On a small race car the motor's plain 2 mm shaft stands 12 mm out of its can, past a boss 2 mm high, and this pinion is pushed on it by hand tools. It drives an acetal gear of 40 teeth, module 0.8, 20 degrees, shifted by −0.4 and 33 mm across, at centres of 19.85 to 20.15 mm. The gear's 6 mm wide teeth are centred 10 mm from the can and wander 0.6 mm each way. The pinion turns at 3,600 rpm and passes 5 mN·m at stall; 3,000 a year.

Centres of 20 mm at module 0.8 make 50 teeth in all, which leaves ten for the pinion. So few would be badly undercut, so they are shifted outward by 0.4 module, to 9.8 mm over the tips.

The bore is 7.5 mm deep and ends in a shoulder. Pushed on until the shaft's end meets it, the pinion sits 4.5 mm from the can without measuring. Its 8 mm of teeth then overlap the gear by at least 4.9 mm as it wanders. A 1 mm vent lets the air out.

A plain shaft offers nothing to key on. The bore of 1.95 mm grips it lightly, and three small ridges that reach in to 1.8 mm are crushed as it enters.

Nylon is tough enough for that, and runs dry on acetal. The teeth have no draft, for an even mesh, and end in a 6 mm collar that clears the gear.

CAD program (CadQuery, mm):

```python
"""Pinion. z = 0 is its open face, 4.5 from the motor's can, and z runs away from the motor.
PINION_X and MOTOR_X are the places of that face and of the can across the car, where the shaft points to -x."""

import math
import cadquery as cq

BORE_CHAMFER = 0.3
MODULE = 0.8
PRESSURE_ANGLE = 20
PINION_TEETH = 10
SHIFT, BACKLASH, ROOT_R = 0.4, 0.16, 0.2
PINION_D, PINION_W, PINION_BORE, COLLAR_D, COLLAR_L = 9.8, 8, 1.95, 6, 1  # teeth without draft end 1 short, in a collar
BARBS, BARB_BORE, BARB_W, BARB_START = 3, 1.8, 0.25, 1  # ridges in the pinion's bore are crushed on the plain 2 mm shaft
VENT_D = 1  # the pinion's bore ends in a shoulder, which stops on the shaft's end
PINION_X = -12.5
MOTOR_X = -8
SHAFT_OUT = 12


def polar(radius, angle):
    return radius * math.cos(angle), radius * math.sin(angle)


def gear_outline(teeth, shift, tip_d):
    """Involute teeth, one of them centred on +x."""
    alpha, pitch_r = math.radians(PRESSURE_ANGLE), MODULE * teeth / 2
    base_r, root_r, tip_r = pitch_r * math.cos(alpha), pitch_r - MODULE * (1.25 - shift), tip_d / 2
    thickness = MODULE * (math.pi / 2 + 2 * shift * math.tan(alpha)) - BACKLASH / 2

    def half_angle(r):
        roll = math.acos(min(base_r / r, 1))
        return thickness / 2 / pitch_r + math.tan(alpha) - alpha - math.tan(roll) + roll

    start_r, step = max(base_r, root_r + ROOT_R), 2 * math.pi / teeth
    radii = [start_r + (tip_r - start_r) * (k / 5) ** 1.5 for k in range(6)]
    foot, run = half_angle(start_r), ROOT_R / root_r
    outline = cq.Workplane("XY").moveTo(*polar(root_r, -foot - run))
    for tooth in range(teeth):
        mid = tooth * step
        outline = outline.threePointArc(polar(root_r + 0.3 * ROOT_R, mid - foot - 0.3 * run), polar(root_r + ROOT_R, mid - foot))
        if start_r > root_r + ROOT_R:
            outline = outline.lineTo(*polar(start_r, mid - foot))
        outline = (
            outline.spline([polar(r, mid - half_angle(r)) for r in radii[1:]], includeCurrent=True)
            .threePointArc(polar(tip_r, mid), polar(tip_r, mid + half_angle(tip_r)))
            .spline([polar(r, mid + half_angle(r)) for r in radii[-2::-1]], includeCurrent=True)
        )
        if start_r > root_r + ROOT_R:
            outline = outline.lineTo(*polar(root_r + ROOT_R, mid + foot))
        outline = (
            outline.threePointArc(polar(root_r + 0.3 * ROOT_R, mid + foot + 0.3 * run), polar(root_r, mid + foot + run))
            .threePointArc(polar(root_r, mid + step / 2), polar(root_r, mid + step - foot - run))
        )
    return outline.close()


PINION_BORE_L = SHAFT_OUT - (MOTOR_X - PINION_X)

pinion = (
    gear_outline(PINION_TEETH, SHIFT, PINION_D)
    .extrude(PINION_W)
    .union(cq.Workplane("XY").circle(COLLAR_D / 2).extrude(PINION_W + COLLAR_L))
    .cut(cq.Workplane("XY").circle(VENT_D / 2).extrude(PINION_W + COLLAR_L))
    .cut(cq.Workplane("XY").circle(PINION_BORE / 2).extrude(PINION_BORE_L))
)
pinion = pinion.faces("<Z").edges(cq.selectors.NearestToPointSelector((0, 0, 0))).chamfer(BORE_CHAMFER)

barb = (
    cq.Workplane("XY", origin=(0, 0, BARB_START))
    .polyline([(BARB_BORE / 2, 0), (BARB_BORE / 2 + BARB_W, -BARB_W), (BARB_BORE / 2 + BARB_W, BARB_W)])
    .close()
    .extrude(PINION_BORE_L - BARB_START)
)
for k in range(BARBS):
    pinion = pinion.union(barb.rotate((0, 0, 0), (0, 0, 1), k * 360 / BARBS))

result = pinion
```
